A card label, 41.2 × 9.6 × 0.3 mm, lies in a recess 44 × 10 mm and 1.5 mm deep in the lid of a wall outlet, and this clear cover shuts it in, flush with the lid. At each end of the recess a slot 1.9 mm wide and 6.3 mm long goes through the lid, with a catch 2.7 mm below the lid's face; the lower edge has two notches 2.3 mm wide and 0.3 mm deep, 13 mm either side of the middle. A fingernail, from a hollow 2 mm deep that runs under the upper edge, must be able to lift it for a new label; 30,000 a year, −20 to 70 °C.

It has to be clear and also survive snapping, so I mould it in polycarbonate; acrylic would be more likely to break at the legs. The pane is 43.7 × 9.7 × 1.2 mm, 0.15 mm clear all round, and leaves 0.3 mm for the card.

A leg at each end, 6 mm wide and 1.1 mm thick, carries a barb that overlaps the catch by 0.35 mm. The holding face slopes 45°, so the window lets go when it is lifted. The legs are short and bend little, so snapping and release need trying on samples. Two small tabs fit the lower notches and locate the pane. The upper edge is bevelled 0.7 mm from behind over 11 mm, to let the nail in.

The model, in OpenSCAD:

```openscad
// Window.

$fn = 96;

PLAY = 0.3;
WINDOW_W = 44;
WINDOW_H = 10;
WINDOW_T = 1.2;
TAB_W = 2;
TAB_H = 0.3;
TAB_PITCH = 26;
LIP_W = 11;
LIP_BEVEL = 0.7;
LEG_W = 6;
LEG_T = 1.1;
BARB = 0.5;
CATCH = 2.6;

end = (WINDOW_W - PLAY) / 2;

module pane() {
    translate([0, 0, -WINDOW_T / 2])
        cube([2 * end, WINDOW_H - PLAY, WINDOW_T], center = true);
}

module tabs() {
    for (x = [-TAB_PITCH / 2, TAB_PITCH / 2])
        translate([x, (PLAY - WINDOW_H) / 2, -WINDOW_T / 2])
            cube([TAB_W, 2 * TAB_H, WINDOW_T], center = true);
}

// The top edge is bevelled from behind, so that a nail gets under it
module bevel() {
    translate([0, (WINDOW_H - PLAY) / 2, -WINDOW_T])
        rotate([0, 90, 0])
            cylinder(h = LIP_W, r = LIP_BEVEL, center = true, $fn = 4);
}

// Both faces of each barb slope: it snaps in, and lets go when the pane is lifted
module leg() {
    rotate([90, 0, 0])
        linear_extrude(height = LEG_W, center = true)
            polygon([
                [end, 0],
                [end - LEG_T, 0],
                [end - LEG_T, -CATCH - 1.8],
                [end - 0.1, -CATCH - 1.8],
                [end + BARB, -CATCH - BARB - 0.2],
                [end + BARB, -CATCH - BARB],
                [end, -CATCH],
            ]);
}

union() {
    difference() {
        union() {
            pane();
            tabs();
        }
        bevel();
    }
    leg();
    mirror([1, 0, 0]) leg();
}
```
